This part is the moving valve of a small gas regulator. A diaphragm above pushes it open and a spring below shuts it. Heights are from the lower edge of the seat's orifice.

- The orifice is 1.5 mm wide in a plastic seat 2 mm thick. The part closes it from below and opens 0.3 mm.
- The diaphragm's underside is at 3.6 when the part is shut.
- It moves in a 5.2 mm pocket whose floor is at -13.5. Gas comes up from the floor and must pass the part freely.
- The spring has an outside diameter of 4.8 mm and 0.8 mm wire. It is 7 mm long when the part is shut, and must stay centred.
- Spring and gas load it with up to about 24 N.
- It sees O2 and CF4, and moist air during service. No lubricant is allowed.
- 1,500 are needed a year.

The edge that seals must not corrode, so I use nickel alloy C-22, which stands both oxidising and halogen-bearing moisture. The part is tiny, so the alloy's price matters little. It is turned, two flats are milled, and it is electropolished.

A shallow cone on a 3 mm head meets the orifice edge and finds its own centre. Above it a 0.8 mm stem reaches the diaphragm at 3.6. It leaves 1.26 mm² of the orifice open, and carries 24 N / 0.50 mm² = 48 MPa.

Below, a guide 5.1 mm in diameter and 3 mm long keeps the cone square in the pocket. Two flats, 3.6 mm apart, let gas by. They open about 4 mm². The spring's end coil covers part of that, but about 1.5 mm² stays free outside the coil, still more than the open part of the orifice.

The guide's underside is at -6.5, which gives the spring its 7 mm. A 3 mm pilot below it fits inside the coils with 0.2 mm of play.

The model, in CadQuery:

```python
"""Poppet. Its origin is the line on the cone that meets the seat. Gas passes two flats on its guide."""

import cadquery as cq

SEAT_H = 3.5
GUIDE_D = 5.1
ORIFICE = 1.5
POCKET_DEEP = 13.5
REG_RISE = 0.1
POPPET_STEM = 0.8
POPPET_HEAD = 3
POPPET_AF = 3.6
POPPET_TOP = SEAT_H + REG_RISE
POPPET_GUIDE, POPPET_PILOT = (-6.5, -3.5), 1.5
POPPET_SPRING = dict(outer=4.8, wire=0.8, coils=5, free=8.7, fitted=POCKET_DEEP + POPPET_GUIDE[0])  # 19 N


def outline(*points):
    """Half section of a turned piece, from (diameter, z)."""
    return cq.Workplane("XZ").polyline([(d / 2, z) for d, z in points]).close()


(low, high), rim = POPPET_GUIDE, (ORIFICE - POPPET_HEAD) / 4
pilot = POPPET_SPRING["outer"] - 2 * POPPET_SPRING["wire"] - 0.2
poppet = outline(
    (0, low - POPPET_PILOT), (pilot, low - POPPET_PILOT), (pilot, low), (GUIDE_D, low), (GUIDE_D, high),
    (POPPET_HEAD, high + 0.5), (POPPET_HEAD, rim), (POPPET_STEM, (ORIFICE - POPPET_STEM) / 4),
    (POPPET_STEM, POPPET_TOP - 0.1), (POPPET_STEM - 0.2, POPPET_TOP), (0, POPPET_TOP),
).revolve(360, (0, 0, 0), (0, 1, 0))
flats = cq.Workplane("XY").rarray(2 * POPPET_AF, 1, 2, 1).box(POPPET_AF, GUIDE_D, 2 * POCKET_DEEP)

result = poppet.cut(flats)
```
